We need the short duct between a two-stroke cylinder's exhaust flange and the muffler above it, which it also holds up. Measure upward from the cylinder's port face. The port is 16 mm in diameter. A steel flange, with a 19.3 mm hole on the same axis, lies on a gasket, from 0.5 to 3.5 mm. The muffler is a horizontal can, 38 mm in diameter with a 0.9 mm wall, whose lowest line is at 5 mm and has a 19.05 mm hole.

The can with its outlet pipe weighs about 120 g, and shaking of 15 g puts some 0.65 N m on this part. The gas is at several hundred degrees. There are two cylinders to an aircraft and 100 aircraft a year, so 200 pieces.

Only 1.5 mm separates flange and can, so this is little more than a ring that both are welded to. I saw it from drawn 304 tube, 19 x 1.2 mm, which takes the heat and welds to steel on both sides.

It is 10 mm long. The lower end stops 0.5 mm above the flange's underside, which gives a low weld room there. A bead can still grow higher than that, so the underside is filed flat after welding, or it would hold the flange off its gasket. The upper end reaches 11 mm above the port face. The can's wall rises round a 19 mm tube, and at that height a square cut still ends 2.4 mm inside it at the sides, so no shaped cut is needed.

The bore is 16.6 mm, slightly larger than the port, and so leaves no step against the gas. Strength does not set the wall: 0.65 N m on a section modulus of 281 mm³ is 2.3 MPa. The 1.2 mm is there for the welds, one of which joins it to a much thicker flange.

The part in FreeCAD (millimetres):

```python
"""Exhaust header, drawn about its middle, which lies 6 mm above the port face.

PORT_Z and CAN_Z are the heights of the port face and of the can's axis over the crankshaft's axis.
"""

import FreeCAD as App
import Part
from FreeCAD import Vector

PORT_Z = 25
GASKET = 0.5
CAN_Z = 49
HEADER = (19, 1.2)

HEADER_RUN = (PORT_Z + GASKET + 0.5, CAN_Z - 13)
size = HEADER
length = HEADER_RUN[1] - HEADER_RUN[0]

base = Vector(0, 0, -length / 2)
outside = Part.makeCylinder(size[0] / 2, length, base)
inside = Part.makeCylinder(size[0] / 2 - size[1], length, base)
piece = outside.cut(inside)

result = piece
Part.show(result)
```
